- Closes a drone's soft battery case and takes the strap that holds the battery down.
- Datum: the lid's rim. A 6 mm zip below it leads to a tray with a rim of 204 x 260 mm and 16 mm corners.
- The battery, 136 x 205 mm in plan, stands up to 28 mm above the datum, its middle 14 mm behind the case's.
- A foam pad, 100 x 160 x 12 mm, sticks inside the roof and should be squeezed to 8 mm on the battery.
- A 25 mm strap crosses the lid from side to side and pulls down steeply at both edges. Its two cloth loops are sewn to the sides, 12 mm up.
- The drone's hub leaves 65 mm above the datum.
- Rain and spray; opened for service only.
- 300 wanted each year.

The pad sets the height: 28 mm of battery, 8 mm of squeezed foam and a 2 mm wall make 38 mm. That stays well under the hub.

The strap sets the shape. Over a square edge it would crease the shell and press on a line. So the sides lean in slightly from a rim of 202 x 260 mm, then turn over in steps to a flat roof of 160 x 228 mm. The strap lies on this shoulder and pushes through the pad on to the battery.

Fabric-faced EVA foam suits it: the zip and the strap's loops can be sewn straight on, and the fabric resists rubbing. It is heat-formed over a simple tool, which all the sloping walls release. There are no holes, so rain runs off, and the leads leave through the tray.

The model, in build123d:

```python
"""Case lid. Z is measured up from the tray's underside, so the lid's rim, the brief's datum, lies at Z = 65."""

import functools
from math import atan2, cos, sin, tan
from build123d import *

CASE_T = 2
CASE_CORNER = 16
CASE_FOOT = 5
ZIP_Z = (59, 65)
TRAY = [(0, 76, 122), (26, 92.5, 127), (36, 99.5, 128.5), (ZIP_Z[0], 102, 130)]
LID = [(ZIP_Z[1], 101, 130), (86, 97.5, 128), (97, 93, 125), (102, 87, 120), (103, 80, 114)]


@functools.cache
def case_body(lid, inset=0, past=0):
    """The lid or the tray of the battery case as a solid, or with an inset the room inside it."""
    rows = LID[::-1] if lid else TRAY  # from the floor or roof to the rim
    way = -1 if lid else 1
    with BuildPart() as p:
        for k, (z, x, y) in enumerate(rows):
            a, b = rows[max(k - 1, 0)], rows[min(k + 1, len(rows) - 1)]
            slopes = [atan2(abs(b[0] - a[0]), b[n] - a[n]) if k or not lid else 0 for n in (1, 2)]
            lift, back = inset * cos(slopes[0]) if k else inset, [inset * (sin(slope) if k else tan(slope / 2)) for slope in slopes]
            if k == len(rows) - 1:  # the wall runs on past the rim
                lift, back = past, [(inset - past * cos(slope)) / sin(slope) for slope in slopes]
            with BuildSketch(Plane.XY.offset(z + way * lift)):
                RectangleRounded(2 * (x - back[0]), 2 * (y - back[1]), CASE_CORNER - back[0])
        loft(ruled=True)
        if not lid:
            fillet(p.edges().group_by(Axis.Z)[0], CASE_FOOT - inset)
    return p.part


with BuildPart() as p:
    add(case_body(True))
    add(case_body(True, CASE_T, 0.5), mode=Mode.SUBTRACT)

result = p.part
```
